The back of a robot's base has an opening for its connectors, closed by an aluminium plate 4 mm thick. Design the seal between them.

From the opening's centre: the opening is 80 wide and 122 high, with R10 corners. The plate is 104 × 146, with R5 corners, and nothing should show beyond its edge. Eight M4 screws hold it, at x = ±46 with y = 67, 0 and −67, and at x = 0 with y = ±67. Both faces are flat; the base's is milled.

It keeps out dust and splashes from wiping, indoors, and may touch oil and grease. The plate comes off for service and goes back on the same seal. 1,200 a year.

Oil and grease rule out natural rubber, so it is NBR. The faces are flat and the shape has no steps, so a frame cut from 1 mm sheet on a steel-rule die is enough; a moulded seal would need a groove in the base and a costlier tool.

The frame follows the opening inside and stays 1.5 mm within the plate's edge outside, which makes it 10.5 mm wide. The screws sit 6 mm from the opening. Their holes are 4.5 mm, so 3.75 mm of rubber is left inside them and 2.25 mm outside. That is still over twice the seal's thickness, enough for a loose seal to be lifted off without tearing there.

Screwed down, it is squeezed from 1 to about 0.85 mm. That 15% fills small marks in the faces without bowing the plate between screws up to 67 mm apart. The screws also locate it, so it needs no glue and can be used again.

The outline is 101 × 143 with R3.5 corners, because the seal needs room to spread. Rubber keeps its volume: cut to the plate's own outline, the frame would be 12 mm wide, widen to about 14.1 mm at 0.85 mm thick, and show as a lip of about 1 mm beyond the plate's edge. The 10.5 mm frame widens to about 12.4 mm, of which 0.9 mm goes outward. The nearly 0.6 mm that remains covers the play of the screws in their holes, 0.25 mm in the seal and as much in the plate.

The part in build123d (millimetres):

```python
"""Panel gasket."""

from functools import cache
from typing import NamedTuple
from build123d import *

GASKET_T = 1
CLEAR = {2.5: 2.9, 3: 3.4, 4: 4.5, 5: 5.5, 6: 6.6}
PANEL_W = 104
PANEL_H = 146
PANEL_LAP = 12
GASKET_INSET = 1.5  # from the plate's edge: the squeezed rubber spreads by 0.9, and the screws have play


def rounded(w, h, r):
    with BuildSketch() as s:
        if 2 * r >= max(w, h):
            Circle(r)
        elif 2 * r >= min(w, h):
            SlotOverall(max(w, h), min(w, h), rotation=90 * (h > w))
        else:
            RectangleRounded(w, h, r)
    return s.sketch


PANEL_WINDOW = (PANEL_W - 2 * PANEL_LAP, PANEL_H - 2 * PANEL_LAP, 10)
PANEL_SCREWS = [Pos(i * (PANEL_W / 2 - 6), j * (PANEL_H / 2 - 6)) for i, j in ((1, 1), (0, 1), (-1, 1), (-1, 0), (-1, -1), (0, -1), (1, -1), (1, 0))]


def pierced(shape, *holes):
    """A flat with round holes or slots: (places, width) or (places, width, length, angle)."""
    with BuildSketch() as s:
        add(shape)
        for places, wide, *slot in holes:
            with Locations(*places):
                SlotOverall(slot[0], wide, rotation=slot[1], mode=Mode.SUBTRACT) if slot else Circle(wide / 2, mode=Mode.SUBTRACT)
    return s.sketch


class Gasket(NamedTuple):
    """A rubber frame: its outline and its window, each (w, h, r), and its screws."""
    outside: tuple
    window: tuple
    screws: list

    def build(self):
        with BuildPart() as p:
            extrude(pierced(rounded(*self.outside), (self.screws, CLEAR[4])), GASKET_T)
            extrude(rounded(*self.window), GASKET_T, mode=Mode.SUBTRACT)
        return p.part


PANEL_GASKET = Gasket((PANEL_W - 2 * GASKET_INSET, PANEL_H - 2 * GASKET_INSET, 5 - GASKET_INSET), PANEL_WINDOW, PANEL_SCREWS)


@cache
def make_panel_gasket():
    return PANEL_GASKET.build()


result = make_panel_gasket()
```
